- Holds one side of a tilting flight camera on a racing quadcopter; the pair is alike, 2,000 a year.
- Datum: (y, z) in mm, y to the tail, z up from the ground.
- It lies flat against an aluminium upright, with M3 screws at (-48, 10.5), (-40, 37.5) and (-60.9, 52.1). Outside it, a bracket turns about the second and is clamped by the third.
- The camera's side boss touches the inner face. It has two M2 threads: the pivot at (-59, 31), and a second 7.5 mm away, 42 degrees above the rearward horizontal when the camera looks up 25 degrees.
- The camera must tilt from 15 to 50 degrees at least and stay where it is set. It weighs 14 g, and the craft pulls up to 7.5 g when no action camera is carried.
- Room between upright and bracket: 2 mm.
- Low sheet cost; no conductive dust in the workshop.

The camera pulls with only 0.014 x 9.81 x 7.5 = 1.0 N, so friction under two screw heads holds it and no detent is needed. That makes this a flat plate: 2 mm phenolic laminate, which fills the room given, is cheap and can be routed here.

The pivot hole is 2.2 mm. Round it runs an arc slot of 7.5 mm radius, also 2.2 mm wide, from 8 degrees below the rearward horizontal to 57 above. The second screw stands at 67 degrees minus the tilt, so the slot gives 10 to 75 degrees, with room beyond the 15 to 50 asked. Between hole and slot 5.3 mm of sheet remains for the heads to bear on.

The outline, about 47 x 50 mm, links the three M3 holes and the camera. Two small holes and two short slots complete it.

The model, in CadQuery:

```python
"""Side plate."""

import math
import cadquery as cq

PLATE_T = 2
M2_CLEAR, M3_CLEAR = 2.2, 3.2
CAMERA_AT, CAMERA_TILT, CAMERA_RANGE = (-59, 31), 25, (10, 75)
LOCK_R, LOCK_ANGLE = 7.5, 42  # the camera's lock screws, behind and above its pivot
MOUNT_AT = (-40, 37.5)
MOUNT_R = 25.5
MOUNT_ANGLE = 35
CHIN_BOLT = (-48, 10.5)
SIDE = [(-62, 57.5, 3.5), (-73.5, 48, 3), (-70, 26, 40), (-69, 9.5, 2), (-44.2, 6, 3.5), (-44.2, 14, 3), (-49.5, 18, 4), (-46, 37, 2), (-38, 29.5, 6), (-26, 24.5, 1.5),
        (-27, 33, 2), (-35, 36, 1.2), (-36.5, 41.5, 2.5), (-43.5, 41.3, 2), (-57.8, 51.3, 1.2), (-57.2, 55.5, 1.5)]
SIDE_HOLES = [(-61, 19.5, 3), (-30.5, 29, 2.5)]  # y, z, diameter
SIDE_SLOTS = [((-66.5, 33.5), (-66, 36.5), 2.2), ((-60.5, 24.3), (-58, 23.7), 2.2)]


def polar(r, angle, about=(0, 0)):
    return about[0] + r * math.cos(math.radians(angle)), about[1] + r * math.sin(math.radians(angle))


def base():
    """A workplane on the plate's lower face."""
    return cq.Workplane("XY", origin=(0, 0, -PLATE_T / 2))


def outline(corners):
    """A closed profile through corners (x, y, radius)."""
    profile = base()
    for i, (x, y, r) in enumerate(corners):
        corner = cq.Vector(x, y)
        back = (cq.Vector(*corners[i - 1][:2]) - corner).normalized()
        ahead = (cq.Vector(*corners[(i + 1) % len(corners)][:2]) - corner).normalized()
        half = back.getAngle(ahead) / 2
        start = corner + back * (r / math.tan(half))
        middle = corner + (back + ahead).normalized() * (r / math.sin(half) - r)
        end = corner + ahead * (r / math.tan(half))
        profile = profile.lineTo(start.x, start.y) if i else profile.moveTo(start.x, start.y)
        profile = profile.threePointArc((middle.x, middle.y), (end.x, end.y))
    return profile.close()


def arc_slot(centre, r, start, end, width):
    mid = (start + end) / 2
    inner, outer = r - width / 2, r + width / 2
    return (
        base()
        .moveTo(*polar(outer, start, centre))
        .threePointArc(polar(outer, mid, centre), polar(outer, end, centre))
        .threePointArc(polar(width / 2, end + 90, polar(r, end, centre)), polar(inner, end, centre))
        .threePointArc(polar(inner, mid, centre), polar(inner, start, centre))
        .threePointArc(polar(width / 2, start - 90, polar(r, start, centre)), polar(outer, start, centre))
        .close()
    )


MOUNT_LOCK = polar(MOUNT_R, 180 - MOUNT_ANGLE, MOUNT_AT)

side = outline(SIDE).extrude(PLATE_T)
side = side.cut(base().pushPoints([CHIN_BOLT, MOUNT_AT, MOUNT_LOCK]).circle(M3_CLEAR / 2).extrude(PLATE_T))
side = side.cut(base().moveTo(*CAMERA_AT).circle(M2_CLEAR / 2).extrude(PLATE_T))
ends = [LOCK_ANGLE + CAMERA_TILT - tilt for tilt in reversed(CAMERA_RANGE)]
side = side.cut(arc_slot(CAMERA_AT, LOCK_R, *ends, M2_CLEAR).extrude(PLATE_T))
for y, z, d in SIDE_HOLES:
    side = side.cut(base().moveTo(y, z).circle(d / 2).extrude(PLATE_T))
for a, b, w in SIDE_SLOTS:
    angle = math.degrees(math.atan2(b[1] - a[1], b[0] - a[0]))
    side = side.cut(
        base()
        .center((a[0] + b[0]) / 2, (a[1] + b[1]) / 2)
        .slot2D(math.dist(a, b) + w, w, angle)
        .extrude(PLATE_T)
    )

result = side
```
